While a motor starter is switched on, a hook on the end of its switch rotor must keep the cover from being pulled open. It fits a 13 mm square on the rotor; with the switch on, this square stands on its corner, and the cover's catch, a 3 mm plate parallel to the cover, lies 45 to 48 mm in front of the rotor's axis and, in the hook's plane, reaches from 11 mm below the axis to 14 mm above it, and the cover's inner face is 64.5 mm in front. Switching off turns the rotor 40 degrees, its front side rising, and must free the catch completely; a 150 N pull at the cover's free edge, 536 mm from the hinge, comes to 150 x 536 / 381 = 210 N at the hook, and 1,500 hooks are needed a year.

The hook has to stand between the cover and the catch without touching either. Its finger is 10 mm wide and lies 51.5 to 61.5 mm in front of the axis, which leaves 3.5 mm to the catch and 3 mm to the cover.

A straight arm would run into the catch, so the arm rises over it and the finger hangs down from its end to the level of the axis. The finger's edge is square to the pull, and the catch bears on it level with the axis or up to 14 mm above. A pull therefore cannot turn the rotor toward off; it only presses it further toward on. At off, the finger has risen about 17 mm clear of the catch.

The worst bending is at the elbow: 210 x 29.5 / (3 x 10² / 6) = about 125 MPa. Soft sheet can yield not far above that, so I chose S355, laser-cut from 3 mm plate and zinc plated. A 28 mm hub leaves 4.6 mm of metal at the corners of the 13.3 mm square hole.

The part in OpenSCAD (millimetres):

```openscad
// Cover hook.

$fn = 96;

plate = 3;
hook_reach = 56.5;
hook_rise = 34;
hook_w = 10;
square_hole = 13.3;
eps = 0.01;

// A round-ended bar from p to q.
module arm(p, q, width) {
    hull() {
        translate(p) circle(d = width);
        translate(q) circle(d = width);
    }
}

difference() {
    linear_extrude(plate) {
        circle(14);
        arm([0, 0], [-hook_reach, hook_rise], hook_w);
        arm([-hook_reach, hook_rise], [-hook_reach, 0], hook_w);
    }
    translate([0, 0, -eps])
        linear_extrude(plate + 2 * eps)
            rotate(45) square(square_hole, center = true);
}
```
